We're making a one-hand sprung clamp that holds a glass funnel on its base. You have the half that presses down on the funnel's flange.

Datum: the glass axis at the flange's top face. The flange is 57 mm across and the neck above it 47 mm. From 14 mm above the datum the neck widens into a bowl 73 mm across. The clamp slides on from the side. Its hinge pin, 6 mm in diameter, lies 43 mm behind the axis and 10.2 mm below the datum. The other half's side walls measure 47.0 mm over their outsides there, and its handle starts 65 mm behind the axis and slopes down at 67°.

A spring coil, 19.4 mm outside, surrounds the pin. Its leg pushes your half up, 16.5 mm behind the pin, with 3.35 N m closed and 4.85 N m with the handles together. The hand squeezes about 83 mm from the pin. Opening by 10° must free the glass. Bear near the glass axis, so the funnel cannot tip. It hangs on a 5 mm peg and is autoclaved. 4,000 a year.

At 4,000 a year I press it from 2.5 mm aluminium 6061 sheet, formed in T4, aged to T6 and anodised. The wall bends have a 2.5 mm inside radius.

The fork opening is 50.5 mm. It clears the neck by 1.75 mm a side and laps the flange by about 3 mm, and its mouth flares 17° to find the glass.

The side walls are 47.8 mm apart inside, 0.4 mm a side outside the other half. Their 6.2 mm pin holes lie 11.0 mm below the sheet's underside, though the flange is only 10.2 mm above the pin. The fork therefore leans in by 1° and bears close to the glass axis.

The handle slopes down at 43°, which leaves about 20° of squeeze off the glass. On the glass the fork meets the funnel's bowl at about 15°, and squeezing further lifts the funnel, so open it only by the 10° that frees the glass. It is 97 mm long and 29 mm wide, flat at the root and hollow from 25 mm on for stiffness. The squeeze is 4.85 / 0.083 = 58 N, about 75 mm from the root bend: 58 × 75 / 30 = 145 MPa, about half of yield. A 6 mm hole takes the peg.

The part in FreeCAD (millimetres):

```python
"""Upper jaw."""

import math
import FreeCAD as App
import Part
from FreeCAD import Vector

FUNNEL_FLANGE = 8.5
BASE_FLANGE = 11.5
MEMBRANE_T = 0.15
SHEET, WALL_R, JAW_PLAY = 2.5, 2.5, 0.4
LOWER_HALF = 23.5
UPPER_HALF = LOWER_HALF + SHEET + JAW_PLAY
JAW_TIP, JAW_KINK, JAW_REAR, FLARE, KINK_R = 16, -34, -62, 17, 8
FORK_D, FORK_R = 50.5, 3
PIN_X = -43
PIN_DROP = 13.5
PIN_HOLE = 6.2
TOE, BITE_X = 1, 4.7  # the forks close in by a degree, so that they bear where they leave the flange, near its axis, on thick or thin glass
PIN_RISE = 2 * SHEET + BASE_FLANGE + MEMBRANE_T + FUNNEL_FLANGE - PIN_DROP + (BITE_X - PIN_X) * math.radians(TOE)
ROOT_L, ROOT_R = 3.5, 4
HANDLE_STRIP, HANDLE_R, HANG_D, HANG_AT = 40, 22, 6, 13
EAR_FROM, SKIRT_R = -32.5, 2
UPPER = dict(half=UPPER_HALF, bend=43, width=29, length=97, blend=25, end_r=14, pin=PIN_DROP, skirt=11.5, ear=[(-39.5, 24.5, 7), (JAW_REAR, 11, 1.5)])

BEND_CENTRE = Vector(JAW_REAR - ROOT_L, 0, -ROOT_R - SHEET)
BEND_AXIS = Vector(0, -1, 0)


def tan(degrees):
    return math.tan(math.radians(degrees))


def outline(points):
    """A face from corners (x, y) or (x, y, radius)."""
    corners = [Vector(p[0], p[1], 0) for p in points]
    edges, ends = [], []
    for i, corner in enumerate(corners):
        if len(points[i]) == 2:
            ends += [corner, corner]
            continue
        radius = points[i][2]
        back = (corners[i - 1] - corner).normalize()
        ahead = (corners[(i + 1) % len(corners)] - corner).normalize()
        half_angle = back.getAngle(ahead) / 2
        reach = radius / math.tan(half_angle)
        start, end = corner + back * reach, corner + ahead * reach
        middle = corner + (back + ahead).normalize() * (radius / math.sin(half_angle) - radius)
        edges.append(Part.Arc(start, middle, end).toShape())
        ends += [start, end]
    edges += [Part.makeLine(a, b) for a, b in zip(ends[1::2], ends[2::2] + ends[:1])]
    return Part.Face(Part.Wire(Part.sortEdges(edges)[0]))


def handle_plane(jaw):
    """The end of the root bend, in the middle of the sheet, and the directions along the handle and out of its outer face."""
    turn = App.Rotation(BEND_AXIS, jaw["bend"])
    along, out = turn.multVec(Vector(-1, 0, 0)), turn.multVec(Vector(0, 0, 1))
    return BEND_CENTRE + out * (ROOT_R + SHEET / 2), along, out


def channel(half, inset, depth=PIN_DROP + PIN_RISE, longer=0):
    """The fork's channel as a solid, drawn in by inset."""
    kink, side, tip = JAW_KINK + inset * tan(FLARE / 2), half - inset, JAW_TIP + longer
    edge = [(JAW_REAR - longer, side), (kink, side, KINK_R + inset), (tip, side + (tip - kink) * tan(FLARE))]
    face = outline([(x, -y, *r) for x, y, *r in edge] + edge[::-1])
    solid = face.translated(Vector(0, 0, -depth)).extrude(Vector(0, 0, depth - inset))
    top_sides = [e for e in solid.Edges if e.CenterOfMass.z > -inset - 0.01 and e.BoundBox.XLength > 0.1]
    return solid.makeFillet(WALL_R + SHEET - inset, top_sides)


def handle(jaw, length):
    """The root bend, and the handle that grows from flat to hollow, before its edges are trimmed."""
    root_x = JAW_REAR - ROOT_L
    y = HANDLE_STRIP / 2
    flat = Part.makePolygon([
        Vector(root_x, -y, 0),
        Vector(root_x, y, 0),
        Vector(root_x, y, -SHEET),
        Vector(root_x, -y, -SHEET),
        Vector(root_x, -y, 0),
    ])

    spread = HANDLE_STRIP / HANDLE_R
    arcs = []
    for radius in (HANDLE_R + SHEET / 2, HANDLE_R - SHEET / 2):
        arcs.append([
            Vector(root_x - jaw["blend"], radius * math.sin(a), -SHEET / 2 - HANDLE_R + radius * math.cos(a))
            for a in (-spread / 2, 0, spread / 2)
        ])
    outer, inner = arcs
    hollow = Part.Wire([
        Part.Arc(*outer).toShape(),
        Part.makeLine(outer[2], inner[2]),
        Part.Arc(*inner[::-1]).toShape(),
        Part.makeLine(inner[0], outer[0]),
    ])

    # drawn straight, then turned down about the root bend
    blend = Part.makeLoft([flat, hollow], True, True)
    straight = Part.Face(hollow).extrude(Vector(jaw["blend"] - length, 0, 0))
    blade = blend.fuse(straight).rotated(BEND_CENTRE, BEND_AXIS, jaw["bend"])
    bend = Part.Face(flat).revolve(BEND_CENTRE, BEND_AXIS, jaw["bend"])
    return blade.fuse(bend)


def wall_corners(jaw):
    """The free edge of a side wall from the fork's tip rearward, as (x, depth, radius)."""
    return [(JAW_TIP, jaw["skirt"], SKIRT_R), (EAR_FROM, jaw["skirt"], 2 * SKIRT_R), *jaw["ear"]]


def make_jaw(jaw):
    """The outer face lies on z = 0, the side walls point down."""
    half, width, length = jaw["half"], jaw["width"], jaw["length"]
    start, along, out = handle_plane(jaw)
    tip = start + along * length

    trimming = outline([(tip.x, -width / 2, jaw["end_r"]), (0, -width / 2), (0, width / 2), (tip.x, width / 2, jaw["end_r"])])
    trimming = trimming.translated(Vector(0, 0, tip.z - length)).extrude(Vector(0, 0, 2 * length))
    grip = handle(jaw, length + jaw["end_r"]).common(trimming)
    hang = tip - along * HANG_AT
    grip = grip.cut(Part.makeCylinder(HANG_D / 2, 3 * SHEET, hang - out * (1.5 * SHEET), out))

    fork = channel(half, 0).cut(channel(half, SHEET, longer=1))

    # side walls with their ears
    walls = outline([(JAW_TIP, 1), (JAW_REAR, 1), *[(x, -z, r) for x, z, r in reversed(wall_corners(jaw))]])
    walls = walls.rotated(Vector(0, 0, 0), Vector(1, 0, 0), 90)
    walls = walls.translated(Vector(0, -2 * half, 0)).extrude(Vector(0, 4 * half, 0))
    fork = fork.common(walls)
    fork = fork.cut(Part.makeCylinder(PIN_HOLE / 2, 4 * half, Vector(PIN_X, -2 * half, -jaw["pin"]), Vector(0, 1, 0)))

    # opening of the fork
    mouth = [(0, FORK_D / 2), (JAW_TIP, FORK_D / 2 + JAW_TIP * tan(FLARE), FORK_R), (JAW_TIP, 2 * half), (JAW_TIP + SHEET, 2 * half)]
    mouth = outline([(x, -y, *r) for x, y, *r in mouth] + mouth[::-1])
    fork = fork.cut(Part.makeCylinder(FORK_D / 2, SHEET, Vector(0, 0, -SHEET)))
    fork = fork.cut(mouth.translated(Vector(0, 0, -SHEET)).extrude(Vector(0, 0, SHEET)))

    # root of the handle
    rear, wide = JAW_REAR - ROOT_L, width / 2 + ROOT_L
    bow = ROOT_L * math.sqrt(0.5)
    root = Part.Wire([
        Part.makeLine(Vector(JAW_REAR, -wide, -SHEET), Vector(JAW_REAR, wide, -SHEET)),
        Part.Arc(Vector(JAW_REAR, wide, -SHEET), Vector(rear + bow, wide - bow, -SHEET), Vector(rear, width / 2, -SHEET)).toShape(),
        Part.makeLine(Vector(rear, width / 2, -SHEET), Vector(rear, -width / 2, -SHEET)),
        Part.Arc(Vector(rear, -width / 2, -SHEET), Vector(rear + bow, bow - wide, -SHEET), Vector(JAW_REAR, -wide, -SHEET)).toShape(),
    ])
    root = Part.Face(root).extrude(Vector(0, 0, SHEET))
    return fork.fuse(root).fuse(grip).removeSplitter()


upper = make_jaw(UPPER)

result = upper
Part.show(result)
```
